Give a drone's left tail panel its underside. The panel is built up in this part like a tray, and an upper skin then closes it.

Datum: the panel's root leading edge; x toward the tip, y aft, mm.
- Chord 200 at x 0 and 126 at x 279, with the leading edge 92 further aft there. Symmetrical section, 10% thick; the skins meet on the chord plane.
- A tip piece begins at x 279, a fixed stub ends at x 0.
- A moving surface takes the rear of the panel from x 21 outward, hinged at 71% of the chord; the surface itself begins at x 22.5, to run clear. The skin must end 0.6 ahead of the hinge.
- A servo is reached from below, through a flush cover of 54 x 50 with 4 mm corners, so far drawn flat, on a flat seat. Its centre is at x 51, y 67; it is turned 8 degrees, parallel to the hinge.
- Air load 15 N on the whole panel; sun and rain.
- Weight so far aft upsets the balance.
- 150 a year.

The underside is a shallow dish, about 10 mm deep at the root, that only opens toward the chord plane. It draws freely, so I vacuum-form it in ABS, rout the outline and paint it against sun.

The wall is 0.7 mm. With about 0.031 m² left after the cut-outs, the skin weighs some 23 g; at 1 mm it would be 33 g, at the worst place for balance. The load is 15 N over the panel, and the ribs inside hold the shape.

The skin stops 0.09 mm short of the chord plane, so two trimmed edges do not hold the panel open. It starts 0.5 mm from the root, clear of the stub.

The bay for the moving surface is cut 0.6 mm ahead of the hinge, with a 2.2 mm radius in its corner, where a sharp cut would start a crack. The servo window is 0.4 mm larger than the cover on every side, so the cover still drops in after painting. The skin curves, so a flat cover, as it is drawn so far, would stand about 1.5 mm proud at its outer front corner and lie some 0.9 mm deep at the middle of its inboard edge. I therefore ask the designer of the cover and its seat to form the cover on this skin's mould and give the seat the same curve; the window takes the curved cover as it is. I also ask for the servo to sit 0.5 mm deeper: it clears the flat cover by only 0.2 mm, and the curved one comes 0.3 mm nearer at the servo's outer front corner. That leaves 0.4 mm there.

CAD program (build123d, mm):

```python
"""Left tail lower skin."""

import math
from bisect import bisect
from functools import cache
from typing import NamedTuple
from build123d import *

SEAM = 0.09  # each formed half stops this far from its parting plane
WING_SKIN = 1
TAIL_SKIN = 0.7
FOIL_STATIONS = (0, 1.25, 5, 10, 20, 30, 40, 50, 60, 70, 80, 90, 100)  # per cent of the chord
EDGE = 0.7  # half the trailing edge's thickness


class Panel(NamedTuple):
    """A tapered flying surface: x from its root, y from the root's leading edge, z from its chord plane."""

    length: float
    root_chord: float
    end_chord: float
    sweep: float  # the leading edge's set-back at the end
    upper: tuple  # ordinates, per cent of the chord
    lower: tuple
    skin: float
    flap: float  # the control surface runs from here to the end
    hinge: float  # share of the chord
    throw: float  # degrees each way
    horn: float  # along the hinge, from the control surface's inner end
    reach: float  # from the hinge forward to the servo's axis
    tip: tuple  # rows: x, leading edge, chord, rise, roll


WING = Panel(
    1023, 268, 183, 58,
    (0, 2.2, 4.6, 6.5, 8.5, 9.3, 9.3, 8.6, 7.3, 5.55, 3.7, 1.85, 0),
    (0, 1.5, 2.6, 3.2, 3.4, 3.2, 2.82, 2.35, 1.88, 1.41, 0.94, 0.47, 0),
    WING_SKIN, 520, 0.76, 20, 100, 50,
    ((1050, 62, 178, 1, 4), (1076, 73, 167, 6, 11), (1099, 94, 145, 13, 22), (1117, 123, 116, 22, 31), (1131, 161, 78, 32, 38), (1139, 199, 40, 39, 42), (1143, 228, 11, 43, 44)),
)
TAIL_FOIL = (0, 1.6, 3.0, 3.9, 4.8, 5.0, 4.8, 4.3, 3.55, 2.7, 1.8, 0.9, 0)
TAIL = Panel(
    279, 200, 126, 92, TAIL_FOIL, TAIL_FOIL, TAIL_SKIN, 21, 0.71, 25, 37, 73,
    ((299, 99, 120, 0, 0), (315, 113, 107, 0, 0), (327, 137, 83, 0, 0), (334, 172, 48, 0, 0), (337, 208, 12, 0, 0)),
)
SKIN_START = 0.5
TAIL_SCREW = (6.5, 68)
HINGE_GAP = 0.6
LATCH_Y = 70
SLIDER_X = (2, 6)
SLIDER_W = 16
SERVO_BODY = ((-37, -5), (-23, 7), (-5, 5))
COVER = ((-45, 9), (-33, 17))
COVER_CORNER = 4
BOOM_X = 293
BOOM_SCREWS = ((72, 22.6, 0, 6, 35), (202, 12.8, 5.5, 5, 20))  # on the wing: y, seat, top of the post, thread, length; neither screw fits the other's place
BOOM_BOSS_D = 13
BOOM_PLUG, PLINTH = Location(Plane((BOOM_X, 142, 1.5), (0, 1, 0), (0, 0, -1))), (56, 14)  # the plug stands on a plinth, which enters the wing


def spot(place, x=0, y=0, z=0):
    """A point given in a place's own frame, as the frame round it sees it."""
    return (place * Pos(x, y, z)).position


def way(place, x=0, y=0, z=0):
    return spot(place, x, y, z) - place.position


def grown(spans, by):
    return [(low - by, high + by) for low, high in spans]


def through(knots, rows, t):
    """The row at t on smooth curves through the given rows."""

    def slope(i, j):
        a, b = max(i - 1, 0), min(i, len(knots) - 2)
        ha, hb = knots[a + 1] - knots[a], knots[b + 1] - knots[b]
        before, after = (rows[a + 1][j] - rows[a][j]) / ha, (rows[b + 1][j] - rows[b][j]) / hb
        return (before * hb + after * ha) / (ha + hb) if before and after else 0

    k = min(max(bisect(knots, t) - 1, 0), len(knots) - 2)
    h = knots[k + 1] - knots[k]
    s = (t - knots[k]) / h
    return [
        (1 + 2 * s) * (1 - s) ** 2 * a + s * (1 - s) ** 2 * h * slope(k, j) + s * s * (3 - 2 * s) * b + s * s * (s - 1) * h * slope(k + 1, j)
        for j, (a, b) in enumerate(zip(rows[k], rows[k + 1]))
    ]


FOIL_STEPS = 16


def planform(panel, x):
    """Leading edge and chord at x."""
    share = x / panel.length
    return panel.sweep * share, panel.root_chord + (panel.end_chord - panel.root_chord) * share


def ordinate(panel, chord, share, side):
    table = panel.upper if side > 0 else panel.lower
    per_cent = through([math.sqrt(s / 100) for s in FOIL_STATIONS], [(v,) for v in table], math.sqrt(share))[0]
    return side * (per_cent * chord / 100 + EDGE * share)


def surface(panel, x, y, side):
    """The point of the upper (1) or lower (-1) surface at x, y."""
    lead, chord = planform(panel, x)
    return Vector(x, y, ordinate(panel, chord, (y - lead) / chord, side))


def at_share(panel, x, share, side=1):
    lead, chord = planform(panel, x)
    return surface(panel, x, lead + chord * share, side)


def foil_side(panel, lead, chord, side, inset=0.0, stop=1.0, fat=1.0):
    """One side of a section in the plane x = 0, from the leading edge to the share stop of the chord."""
    point = lambda u: Vector(0, lead + chord * u * u, fat * ordinate(panel, chord, u * u, side))
    points = [Vector(0, lead + inset, 0)]
    for k in range(1, FOIL_STEPS + 1):
        u = math.sqrt(stop) * k / FOIL_STEPS
        along = (point(u) - point(u - 0.001)).normalized()
        y, z = point(u).Y + side * inset * along.Z, point(u).Z - side * inset * along.Y
        if u < 0.2 and inset > 0:  # a thick wall leaves a small round nose inside
            y, z = max(y, lead + inset + 0.3 * chord * u * u), side * max(side * z, 0.3 * side * point(u).Z)
        points.append(Vector(0, y, z))
    ends = [Vector(0, 0, points[1].Z), points[-1] * 1.5 - points[-2] * 2 + points[-3] * 0.5]
    return Edge.make_spline(points, ends, parameters=list(range(FOIL_STEPS + 1)), scale=False)


@cache
def half_panel(panel, side, x0, x1, inset=0.0, skirt=4):
    """The solid under one surface of a panel, with a drafted skirt past the chord plane."""
    sections = []
    for x in (x0, x1):
        curve = foil_side(panel, *planform(panel, x), side, inset)
        rim = [curve @ 1, Vector(0, (curve @ 1).Y + skirt / 10, -side * skirt), Vector(0, (curve @ 0).Y - skirt / 10, -side * skirt), curve @ 0]
        sections.append(Pos(x, 0, 0) * Wire([curve, *(Edge.make_line(a, b) for a, b in zip(rim, rim[1:]))]))
    return Solid.make_loft(sections)


@cache
def flap_place(panel):
    """A control surface's frame on its panel: x along the hinge, z = 0 its upper face."""
    start, end = (at_share(panel, x, panel.hinge) for x in (panel.flap, panel.length))
    return Location(Plane(start, end - start, (end - start).cross(at_share(panel, panel.flap, 1) - start)))


@cache
def cover_place(panel):
    """The servo cover's frame on its panel: x parallel to the hinge, the origin under the servo's arm."""
    flap = flap_place(panel)
    axis = way(flap, x=1)
    forward = axis.cross(Vector(0, 0, 1)).normalized()
    horn = spot(flap, panel.horn)
    inboard = axis * (sum(COVER[0]) / 2)
    front, rear = (surface(panel, *tuple(horn + inboard + forward * (panel.reach - y))[:2], -1) for y in SERVO_BODY[1])
    origin = front + (rear - front).normalized() * -SERVO_BODY[1][0]
    return Location(Plane(origin + axis * (horn - origin).dot(axis), axis, axis.cross(rear - front)))


def flap_bay(panel):
    """What is cut from both skins for the control surface."""
    edge = [(x, at_share(panel, x, panel.hinge).Y - HINGE_GAP) for x in (panel.flap, panel.length + 12)]
    with BuildSketch() as bay:
        Polygon(*edge, (edge[1][0], panel.root_chord + 35), (edge[0][0], panel.root_chord + 35), align=None)
        fillet(bay.vertices().sort_by_distance((*edge[0], 0))[0], 2.2)
    return bay.sketch


def skin_holes(panel, side):
    with BuildSketch() as holes:
        if side < 0:
            cover = cover_place(panel)
            centre, along = spot(cover, sum(COVER[0]) / 2, sum(COVER[1]) / 2), way(cover, x=1)
            with Locations((centre.X, centre.Y)):
                RectangleRounded(*(high - low for low, high in grown(COVER, 0.4)), COVER_CORNER + 0.4, rotation=math.degrees(math.atan2(along.Y, along.X)))
        if panel is WING:
            with Locations(*((BOOM_X, y) for y, *_ in BOOM_SCREWS)):
                Circle(BOOM_BOSS_D / 2 + 0.25)
            if side > 0:
                with Locations((0, LATCH_Y)):
                    RectangleRounded(2 * SLIDER_X[1] + 2, SLIDER_W + 3, 2.2)
            else:
                with Locations((BOOM_X, BOOM_PLUG.position.Y)):
                    RectangleRounded(PLINTH[1] + 1.5, PLINTH[0] + 1.5, 2.5)
        elif side > 0:
            with Locations(TAIL_SCREW):
                Circle(3.7)
    return holes.sketch


@cache
def skin(panel, side):
    with BuildPart() as shell:
        add(half_panel(panel, side, SKIN_START, panel.length - SEAM))
        add(half_panel(panel, side, -1, panel.length + 1, panel.skin, 5), mode=Mode.SUBTRACT)
        split(bisect_by=Plane.XY.offset(side * SEAM), keep=Keep.TOP if side > 0 else Keep.BOTTOM)
        with BuildSketch():
            add([flap_bay(panel), skin_holes(panel, side)])
        extrude(amount=40, both=True, mode=Mode.SUBTRACT)
    return shell.part


result = skin(TAIL, -1)
```
